- Keeps dust out of the cooling air of a bench instrument, at the intake in its underside.
- Lies in a square plastic cover, in a pocket 100 x 100 mm and 6 mm deep with 3 mm corner radii. The housing's flat underside closes the pocket from above. The heads of the fan's four screws, 6.5 mm across and 82.5 mm apart in a square, stand 1.2 mm down from it into the pocket.
- The cover's air slots fill an area of 84 x 84.5 mm in the middle of the pocket; all air must pass through the filter.
- A 92 mm fan above draws the air in.
- The user takes it out by hand, washes it in water and puts it back.
- Room air, 15 to 35 °C. 1,000 a year.

Washing and a low pressure drop point to an open foam, die cut from sheet. A plain square with rounded corners needs only a simple steel-rule die.

The pad is 98 mm square, so it has 1 mm free on each side and drops in without folding. It still overlaps the slotted area by about 7 mm all round. I make it 8 mm thick for a 6 mm pocket: the closed cover squeezes it by 2 mm, which holds it flat and closes the way round its edges. Under the four screw heads the squeeze is 3.2 mm, and the soft foam gives way to them. The 4 mm corners clear the pocket's 3 mm radii. It needs no frame or glue, and either face can go up after washing.

The part in CadQuery (millimetres):

```python
"""Air filter."""

import cadquery as cq

filter_size = 104

result = (
    cq.Workplane("XY")
    .rect(filter_size - 6, filter_size - 6)
    .extrude(8)
    .edges("|Z")
    .fillet(4)
)
```
